We need 1,000 a year of a static seal between the two aluminium halves of an air cylinder, at up to 6.5 bar with light grease about. It lies in a groove 1.15 mm deep, from 44.89 to 50 mm in diameter, which widens into two 7 mm round ears centred 26 mm from the axis and 30° apart; an air drilling, 2.5 mm below the seal and 2 mm above it, passes through the middle of each ear, and from one ear a channel 3 mm wide runs inward under the seal. The flat face that closes the groove begins at 45.8 mm diameter, and the halves must meet metal to metal.

Two air drillings sit so close to the bore that separate O-rings would crowd each other, so one flat seal does all three jobs. Nitrile stands the grease. It is cut from sheet without a punching die, though its webs are only 1.7 mm wide.

At 1.5 mm thick it is squeezed by 0.35 mm, or 23%, when the metal faces close. Squeezed rubber must go somewhere, so the outline stays 0.4 mm inside the groove's outer edge: 49.2 mm across the ring and 6.2 mm across the ears. The ring then fills 1.7 × 1.5 / (2.56 × 1.15) = 87% of its groove.

The inner edge is 45.8 mm, where the upper face begins, so the whole width is clamped except over the channel. The air holes are 2.8 mm, which keeps bulging rubber out of the 2 mm drillings.

CAD program (OpenSCAD, mm):

```openscad
// Gasket.

$fn = 192;

BETWEEN = 60;
BORE_D = 45;
SEAL_LEAD = 0.4;
PORT_SPREAD = 15;
PORT_ANGLES = [BETWEEN - PORT_SPREAD, BETWEEN + PORT_SPREAD];
AIR_D = 2;
AIR_R = 26;
GASKET_T = 1.5;
// outer diameters of the groove's ring and of its ears
GASKET_GROOVE_D = 50;
GASKET_EAR_D = 7;
GASKET_ROOM = 0.4;  // for the rubber to bulge into

module at_ports() {
    for (a = PORT_ANGLES)
        rotate(a) translate([AIR_R, 0]) children();
}

// A ring with an ear round each air drilling.
module gasket_outline(bore, inset = 0) {
    difference() {
        union() {
            circle(GASKET_GROOVE_D / 2 - inset);
            at_ports() circle(GASKET_EAR_D / 2 - inset);
        }
        circle(bore / 2);
    }
}

module gasket() {
    linear_extrude(GASKET_T)
        difference() {
            gasket_outline(BORE_D + 2 * SEAL_LEAD, GASKET_ROOM);
            at_ports() circle(AIR_D / 2 + GASKET_ROOM);
        }
}

gasket();
```
